Half of a toy robot's drive case, it meets its partner at z = 0 and a kit beam at z = 36.1. From the wheel axis (x back, y up), the beam's 4.8 mm pins snap in at (±16, 0), (-16, -8), (-8, -8), (±16, 24), (24, 24), (32, -8) and (32, -16); they carry the 0.6 kg robot. A 6.8 mm shaft leaves at (0, 0). The gearboxes need screw posts up to z = 3.4 at (-1.5, -15.2) and (-2.5, 15.2). Inside lie half of a circuit board (1.6 mm thick, underside at y = 18.2, x = 1.5 to 34, edge at z = 33.6), half of a soft cell (14 x 8 x 50 mm, centred at (-4.7, -23.6)) on foam, and half of a 23 mm speaker on the front wall. USB-C plugs in from behind at z = 13.5, and a switch sits at z = 0. It must survive a 0.8 m drop and open only with a tool. 50,000 yearly.

This half does most of the holding, so I make it a deep ABS cup, 56.4 x 58.8 mm and 35.9 mm deep, with 1.6 mm walls and 4 mm corners. Room for the lips of seven pins thins the walls beside them to 0.9 mm, in grooves 29 mm long, one of them down the upper front corner; drop tests must aim there. ABS is tough enough for drops and takes screw threads.

Nine bosses of 7.7 mm in the side wall give the kit's pins their full depth, and webs tie close neighbours together. Four posts take 2.2 mm tapping screws from the other half, in pilots 8 mm deep. Two more posts carry the gearboxes. All six are cored from outside down to their threads, which keeps most of their length thin. In the last 9 mm before the seam, though, 3.5 mm of plastic lies between each case screw's pilot and the outer face, and slight sinks may show there. The shaft runs in a 7.06 mm bore.

The board slides into a 1.8 mm slot. A wall and a roof part the cell from motor and gears, and stops hold its end, because a pouch cell must not be dented.

The speaker's grille and the switch's slot open toward the seam, so they draw with the core. Only the 12.6 mm wide charging window needs a slide.

The part in FreeCAD (millimetres):

```python
"""Case left."""

import math

import FreeCAD as App
import Part
from FreeCAD import Vector

PITCH, WIDE, THICK, GAP = 8, 7.4, 7.8, 0.1
DRAFT = 0.7
HOLE, LAND = 4.9, 2.95                    # pin hole, and half the length of its bore
MOUTH = 5.8                               # its counterbore; 6.2 would leave too thin a rim
CASE_X, CASE_Y, CASE_Z, CASE_WALL, CASE_R = (-20.2, 36.2), (-30.6, 28.2), 35.9, 1.6, 4
CASE_HOLES = ((-16, 0), (16, 0), (-16, -8), (-8, -8), (-16, 24), (16, 24), (24, 24), (32, -8), (32, -16))
CASE_SCREWS, POST_D = ((-15.8, -26.2), (-15.8, 13.3), (31.8, 13.3), (31.8, -26.2)), 7
SCREW_PILOT, SCREW_WELL = 1.75, 4.5       # for 2.2 mm tapping screws
OUTPUT_D = 7.2
EAR_Z = 3.4
GEARBOX_EARS = ((-1.5, -15.2), (-2.5, 15.2))
BOARD_X, BOARD_Y, BOARD_Z, BOARD_T, BOARD_RAIL = (1.5, 34), 18.2, 33.6, 1.6, 26
USB_AT = 13.5
SPEAKER_Y = -5
CELL = (14, 8, 50)
CELL_AT = (-4.7, -23.6)
POCKET_WALL = 1.8
SLOPE = math.tan(math.radians(DRAFT))
UP = Vector(0, 0, 1)


def bearing(a, b):
    return math.degrees(math.atan2(b[1] - a[1], b[0] - a[0]))


def post(d, start, end, at=(0, 0)):
    """A drafted round boss along z: d across at start, narrower at end."""
    high = abs(end - start)
    return Part.makeCone(d / 2, d / 2 - SLOPE * high, high, Vector(at[0], at[1], start), Vector(0, 0, end - start))


def drafted(long, wide, start, end, at=(0, 0)):
    """A rectangular block along z from start to end; it narrows by the draft."""
    outlines = []
    for less, z in ((0, start), (SLOPE * abs(end - start), end)):
        x, y = long / 2 - less, wide / 2 - less
        corners = ((-x, -y), (x, -y), (x, y), (-x, y), (-x, -y))
        outlines.append(Part.makePolygon([Vector(at[0] + i, at[1] + j, z) for i, j in corners]))
    return Part.makeLoft(outlines, True, True)


def pin_hole():
    half = [(HOLE / 2, LAND), (MOUTH / 2 - 0.03, LAND), (MOUTH / 2, PITCH / 2), (0, PITCH / 2)]
    profile = half + [(r, -z) for r, z in half[::-1]]
    points = [Vector(r, 0, z) for r, z in profile + profile[:1]]
    return Part.Face(Part.makePolygon(points)).revolve(Vector(0, 0, 0), UP, 360)


def strip(a, b, start, end, wide=WIDE):
    """A drafted block from a to b, for a web between two bosses or a stop for the cell."""
    block = drafted(math.dist(a, b), wide, start, end)
    block.rotate(Vector(0, 0, 0), UP, bearing(a, b))
    block.translate(Vector((a[0] + b[0]) / 2, (a[1] + b[1]) / 2, 0))
    return block


def case_outline(less, z):
    x0, x1 = CASE_X[0] + CASE_R, CASE_X[1] - CASE_R
    y0, y1 = CASE_Y[0] + CASE_R, CASE_Y[1] - CASE_R
    r = CASE_R - less
    return Part.Wire([
        Part.makeLine(Vector(x0, y0 - r, z), Vector(x1, y0 - r, z)),
        Part.makeCircle(r, Vector(x1, y0, z), UP, 270, 360),
        Part.makeLine(Vector(x1 + r, y0, z), Vector(x1 + r, y1, z)),
        Part.makeCircle(r, Vector(x1, y1, z), UP, 0, 90),
        Part.makeLine(Vector(x1, y1 + r, z), Vector(x0, y1 + r, z)),
        Part.makeCircle(r, Vector(x0, y1, z), UP, 90, 180),
        Part.makeLine(Vector(x0 - r, y1, z), Vector(x0 - r, y0, z)),
        Part.makeCircle(r, Vector(x0, y0, z), UP, 180, 270),
    ])


def case_body(less, high):
    """The case's outline, less a margin, drawn up from z = 0 with draft."""
    return Part.makeLoft([case_outline(less, 0), case_outline(less + SLOPE * high, high)], True, True)


def case_window():
    """The opening in the rear wall for the charging plug."""
    wide, up = 12.6, 1.7
    corner = Vector(CASE_X[1] - 1.4 - 3.4 / 2, BOARD_Y + BOARD_T + up - 7 / 2, USB_AT - wide / 2)
    return Part.makeBox(3.4, 7, wide, corner)


def case_notches():
    """Open toward the seam: the switch's slot, room for the pins' lips, and the speaker's grille."""
    switch = drafted(2.8, 5.6, 0, 3, (CASE_X[1] - 1, BOARD_Y + BOARD_T + 2.3))
    ledge = CASE_Z - THICK / 2 - LAND
    reliefs = [post(MOUTH + 0.02 + 2 * SLOPE * ledge, 0, ledge, at) for at in CASE_HOLES]
    grille = [drafted(3, 1.5, 0, 8 - abs(k), (CASE_X[0] + 1, SPEAKER_Y + 3.2 * k)) for k in range(-2, 3)]
    return [switch, *reliefs, *grille]


def cell_pocket():
    """A wall and a roof that part the cell from motor and gearbox and stiffen the floor under it, and two stops for its end."""
    (x, y), inner = CELL_AT, CASE_Z - CASE_WALL
    back, top, floor = x + CELL[0] / 2 + 0.2, y + CELL[1] / 2 - 0.1, CASE_Y[0] + 0.8
    sections = []
    for z in (inner + 0.1, 0):
        less = SLOPE * (inner + 0.2 - z)          # also the radius in the inner corner
        points = (
            (back, top + less),
            (x - 3.6 + less, top + less),
            (x - 3.6 + less, top + POCKET_WALL - less),
            (back + POCKET_WALL - less, top + POCKET_WALL - less),
            (back + POCKET_WALL - less, floor + less),
            (back + less, floor + less),
            (back + less, top),
        )
        corner = Part.makeCircle(less, Vector(back, top, z), UP, 0, 90)
        sides = Part.makePolygon([Vector(i, j, z) for i, j in points])
        sections.append(Part.Wire([corner, *sides.Edges]))
    stops = [strip((x + k, floor + 0.6), (x + k, top + 0.8), inner + 0.2, CELL[2] / 2 + 0.3, wide=1.4) for k in (-2.4, 3)]
    return [Part.makeLoft(sections, True, True), *stops]


inner = CASE_Z - CASE_WALL
inside = [post(WIDE + 0.3, CASE_Z, CASE_Z - THICK, at) for at in CASE_HOLES]
bosses = (*CASE_HOLES, *CASE_SCREWS)
for i, a in enumerate(bosses):
    for b in bosses[i + 1:]:
        if math.dist(a, b) < PITCH + 1:
            inside.append(strip(a, b, CASE_Z, CASE_Z - THICK, wide=5))      # closes the slit between two bosses
inside += [post(POST_D + 0.6, CASE_Z, 0, at) for at in CASE_SCREWS]
inside += [post(5.4, CASE_Z, EAR_Z, at) for at in GEARBOX_EARS]
ear_x, ear_y = GEARBOX_EARS[0]
inside.append(drafted(4.4, 3.6, CASE_Z, EAR_Z, (ear_x, ear_y - 2)))      # closes the slit over the cell's roof
inside.append(post(OUTPUT_D + 3, CASE_Z, inner - 1.3))
inside += cell_pocket()
board_mid = BOARD_Y + BOARD_T / 2
rail, slot = BOARD_T + 2.8, BOARD_T + 2 * GAP
inside.append(Part.makeBox(BOARD_RAIL, rail, 3, Vector(BOARD_X[0] - 1.6, board_mid - rail / 2, inner - 2.6)))
inside = inside[0].multiFuse(inside[1:]).removeSplitter()
inside = inside.cut(Part.makeBox(BOARD_RAIL, slot, BOARD_Z + GAP, Vector(BOARD_X[0] - GAP, board_mid - slot / 2, 0)))      # the board's slot

part = case_body(0, CASE_Z)
part = part.makeChamfer(0.3, [e for e in part.Edges if e.CenterOfMass.z > CASE_Z - 0.01])
part = part.cut(case_body(CASE_WALL, inner).cut(inside)).removeSplitter()

pin = pin_hole()
holes = [pin.translated(Vector(x, y, CASE_Z - THICK / 2)) for x, y in CASE_HOLES]
holes.append(Part.makeCylinder(OUTPUT_D / 2 - 0.07, 2 * CASE_Z))
for at in CASE_SCREWS:
    holes.append(post(SCREW_WELL + 0.8, CASE_Z, 9, at))
    holes.append(post(SCREW_PILOT + 0.1, 0, 8, at))
for at in GEARBOX_EARS:
    holes.append(post(3, CASE_Z, EAR_Z + 8.5, at))
    holes.append(post(SCREW_PILOT + 0.1, EAR_Z, EAR_Z + 7.3, at))
holes.append(case_window())
holes += case_notches()
for hole in holes:
    part = part.cut(hole)

result = part.removeSplitter()
Part.show(result)
```
